Customers bolt fixtures and chucks to this plate, the turning face of a CNC rotary table. Depths are measured from its working face.
- 125 mm across, with four 12 mm T-slots at 90° and a 30 H7 centring bore; 22 mm bar passes through.
- Four M6 threads in the working face, 10 mm deep on a 53 mm circle, also take fixtures. Each is 30° clockwise from a slot.
- The spindle's nose, 90 mm across, ends at 26 mm depth. It has four M8 threads on a 70 mm circle, midway between the slots.
- A fixed ring begins at 30 mm. Its lip, 110 to 116.5 mm across, reaches forward to 27.5 mm. Lip and plate together must keep coolant off the shaft seal inside, without touching.
- A fixed pointer at the rim, 45° above level, shows the angle; zero is with a slot level.
- Loads: 9.7 kN push, 410 N m tipping, 140 N m torque.
- Coolant, chips and frequent reclamping.
- Yearly need: 1,000.

T-nuts and fixtures wear this face, and it must stay true, so I chose 42CrMo4: turned, milled, nitrided, then ground on face, bore and spindle register. Nitriding is done at low heat and distorts little.

The slots run out through the rim, so nuts slide in from the side. Their 20 mm heads lie between 12 and 20 mm deep, which leaves 6 mm of floor over the spindle. They stop 22 mm from the axis, 7 mm short of the 30 mm bore. Below 19 mm that bore narrows to 25 mm, still clear for the bar.

A 3 mm deep recess centres the plate on the 90 mm nose. The four M8 heads are sunk 12 mm, with 14 mm of steel under them. At 35 mm radius they share 140 / 0.035 = 4 kN.

The back has a groove from 108 to 118 mm across, 2.5 mm deep. The ring's lip runs in it with 1 mm at its tip. The rim is marked every 2°, with a longer zero mark.

The model, in build123d:

```python
"""Faceplate."""

from collections import namedtuple
from math import cos, radians, sin
from build123d import *

Thread = namedtuple("Thread", "d pitch drill clear", defaults=[None])
M6 = Thread(6, 1, 5, 6.6)
M8 = Thread(8, 1.25, 6.8, 9)
Holes = namedtuple("Holes", "at size mouth end kind", defaults=["drill"])
SINK = 2.24  # head of an ISO 10642 screw, in diameters
RUN_OUT = 3  # pitches of drilled hole under a blind thread


def polar(r, angle):
    return r * cos(radians(angle)), r * sin(radians(angle))


def circle(d, count, start=0):
    return [polar(d / 2, start + 360 * k / count) for k in range(count)]


LEAD_IN = 0.8
GROOVE_W = 3.2
TABLE_D, TABLE_T, TABLE_RECESS = 125, 29, 3
CENTRE_BORE, CENTRE_DEPTH, THROUGH_BORE = 30, 19, 25  # 30 H7
SLOTS, SLOT_W, SLOT_HEAD_W, SLOT_LIP, SLOT_DEPTH, SLOT_START = 4, 12, 20, 12, 20, 32  # DIN 650 T-slot 12
TICK_STEP, TICK_LONG_STEP, TICK_L, TICK_LONG_L, TICK_D, TICK_DEPTH = 2, 10, 2.5, 4.5, 1.5, 0.15  # every second degree
TICK_ZERO_L = 7  # the zero mark meets the pointer when a T-slot lies level
MAZE_D = 113
MAZE_W = 5
MAZE_DEPTH = 2.5
CAP_D = 15
TABLE_SEAT = 12
TABLE_SCREWS = circle(70, 4, 45)
TABLE_HOLES = [Holes(TABLE_SCREWS, M8.clear, 0, TABLE_T, "through"), Holes(TABLE_SCREWS, CAP_D, 0, TABLE_SEAT, "flat"),
               Holes(circle(53, 4, 30), M6, 0, 10)]
SPINDLE_Y = TABLE_T - TABLE_RECESS
HEAD_D = 90
POINTER_ANGLE = 45


def rod(d, z0, z1, mode=Mode.ADD):
    with Locations((0, 0, (z0 + z1) / 2)):
        Cylinder(d / 2, abs(z1 - z0), mode=mode)


def bore(d, z0, z1):
    rod(d, z0, z1, Mode.SUBTRACT)


def groove(inner, outer, z, width=GROOVE_W):
    add(washer(inner, outer, width).moved(Pos(0, 0, z)), mode=Mode.SUBTRACT)


def drill(rows, face=Plane.XY):
    for at, size, mouth, end, kind in rows:
        way = 1 if end > mouth else -1
        with Locations(*[face.location * Pos(*p) for p in at]):
            if kind == "sink":
                bore(size.clear, mouth, end)
                with Locations(Plane((0, 0, mouth), z_dir=(0, 0, way))):
                    Cone(SINK * size.d / 2, 0, SINK * size.d / 2, align=(Align.CENTER, Align.CENTER, Align.MIN), mode=Mode.SUBTRACT)
            elif isinstance(size, Thread):
                bore(size.d, mouth, end)
                if kind != "through":
                    bore(size.drill, end, end + way * RUN_OUT * size.pitch)
            else:
                bore(size, mouth, end)


def rims(part, *places, face=Plane.XY):
    """The round edges at each (diameter, z)."""
    return [e for e in part.edges().filter_by(GeomType.CIRCLE) for d, z in places
            if abs(2 * e.radius - d) < 0.15 and abs(face.to_local_coords(e.arc_center).Z - z) < 0.01]


def washer(inner, outer, thick):
    with BuildPart() as ring:
        rod(outer, 0, thick)
        bore(inner, 0, thick)
    return ring.part


with BuildPart() as table:
    rod(TABLE_D, 0, TABLE_T)
    bore(THROUGH_BORE, 0, TABLE_T)
    bore(CENTRE_BORE, 0, CENTRE_DEPTH)
    bore(HEAD_D, SPINDLE_Y, TABLE_T)
    chamfer(rims(table, (TABLE_D, 0), (CENTRE_BORE, 0), (THROUGH_BORE, CENTRE_DEPTH)), LEAD_IN)
    for width, top in ((SLOT_W, 0), (SLOT_HEAD_W, SLOT_LIP)):
        with BuildSketch(Plane.XY.offset(top)):
            with PolarLocations(TABLE_D / 2, SLOTS):
                SlotCenterToCenter(TABLE_D - 2 * SLOT_START, width)
        extrude(amount=SLOT_DEPTH - top, mode=Mode.SUBTRACT)
    drill(TABLE_HOLES)
    groove(MAZE_D - MAZE_W, MAZE_D + MAZE_W, TABLE_T - MAZE_DEPTH, MAZE_DEPTH)
    for step, length in ((360, TICK_ZERO_L), (TICK_LONG_STEP, TICK_LONG_L), (TICK_STEP, TICK_L)):
        with PolarLocations((TABLE_D + TICK_D) / 2 - TICK_DEPTH, 360 // step, -POINTER_ANGLE):
            bore(TICK_D, TABLE_T - length, TABLE_T)

result = table.part
```
